This part closes the rear of a telescope's main tube and guides the smaller tube that slides through it for focusing. The datum is the main tube's rear end.

- Main tube: 32 mm outside, 30 mm bore.
- Sliding tube: 20 mm outside. A ring on its inner end, 29.5 mm across with a rim about 1.4 mm wide, must be stopped 12 mm inside the main tube.
- A foam strip, 3 mm thick and 8 mm wide, with adhesive on its back and a flocked face, gives the sliding drag of 2 to 5 N. It must be squeezed by about 30% and stay put in both directions.
- Pushed fully in, an eye cap with a 25 mm front flange and a 20.6 mm bore lands on this part's rear end.
- A child may pull the sliding tube against its stop with 70 N.
- Indoor use, 50,000 a year.

The sleeve is a single ABS moulding whose bore widens forward, so one core forms all of it. From the rear there is a 20.4 mm guide, then a groove averaging 24.2 mm for the foam, then the spigot's 26 mm bore. The groove leaves 2.1 mm for the 3 mm foam, a squeeze of 30%. The strip's adhesive holds it in both directions: 5 N of drag over about 600 mm² is 0.008 MPa. A step backs it at the rear. The 0.2 mm bead at the front only helps to place it, as the soft foam would ride over the bead if it were not stuck down; the bead is low enough to strip off the core.

The spigot fits the main tube and is 12 mm long, so its end is the sliding tube's stop. Glued over about 1,130 mm², it carries 70 N at 0.06 MPa.

A 32 mm flange sets the depth and matches the tube's outside. Behind it the body tapers from 30 mm to 24 mm over 33 mm, following the bore and giving the eye cap a flat end to land on.

The model, in FreeCAD:

```python
"""Sleeve. Its origin is on the face that meets the main tube."""

from math import hypot, radians, tan
import FreeCAD as App
import Part
from FreeCAD import Vector

DRAFT = 1
SEAT_DRAFT = 0.6
GLUE = 0.2  # play of a glued seat at its tight end
TUBE_D = 32
TUBE_WALL = 1
TUBE_BORE = TUBE_D - 2 * TUBE_WALL
SLEEVE_L, SLEEVE_D, SLEEVE_END_D, SLEEVE_FLANGE = 35, 30, 24, 2
SPIGOT_L, SPIGOT_BORE, GUIDE_L, GUIDE_BORE = 12, 26, 14, 20.4
LINER_L = 8
LINER_D = 24.2
LINER_LIP = 0.2  # the bead ahead of the liner, which strips off the core


def lean(length, angle=SEAT_DRAFT):
    """How far a drafted face moves over this length."""
    return length * tan(radians(angle))


def near(solid, x, z):
    """The round edge nearest to a point of the section."""
    rings = [edge for edge in solid.Edges if isinstance(edge.Curve, Part.Circle)]
    return min(rings, key=lambda e: hypot(e.Curve.Radius - x, e.Curve.Center.z - z))


spigot, step, slope = (TUBE_BORE - GLUE) / 2, GUIDE_L - SLEEVE_L, lean(LINER_L / 2, DRAFT)
groove = LINER_D / 2 + slope, step + LINER_L
points = [
    (GUIDE_BORE / 2, -SLEEVE_L),
    (SLEEVE_END_D / 2, -SLEEVE_L),
    (SLEEVE_D / 2, -SLEEVE_FLANGE),
    (TUBE_D / 2, -SLEEVE_FLANGE),
    (TUBE_D / 2, 0),
    (spigot, 0),
    (spigot - lean(SPIGOT_L), SPIGOT_L),
    (SPIGOT_BORE / 2 + lean(SPIGOT_L, DRAFT), SPIGOT_L),
    (SPIGOT_BORE / 2, 0),
    (groove[0] - LINER_LIP, groove[1] + LINER_LIP),
    groove,
    (LINER_D / 2 - slope, step),
    (GUIDE_BORE / 2 + lean(GUIDE_L, DRAFT), step),
]
section = Part.Face(Part.makePolygon([Vector(x, 0, z) for x, z in points + points[:1]]))
sleeve = section.revolve(Vector(0, 0, 0), Vector(0, 0, 1), 360)
sleeve = sleeve.makeFillet(
    0.45,
    [
        near(sleeve, SLEEVE_END_D / 2, -SLEEVE_L),
        near(sleeve, TUBE_D / 2, -SLEEVE_FLANGE),
        near(sleeve, SLEEVE_D / 2, -SLEEVE_FLANGE),
    ],
)
sleeve = sleeve.makeChamfer(0.4, [near(sleeve, spigot, SPIGOT_L)])

result = sleeve
Part.show(result)
```
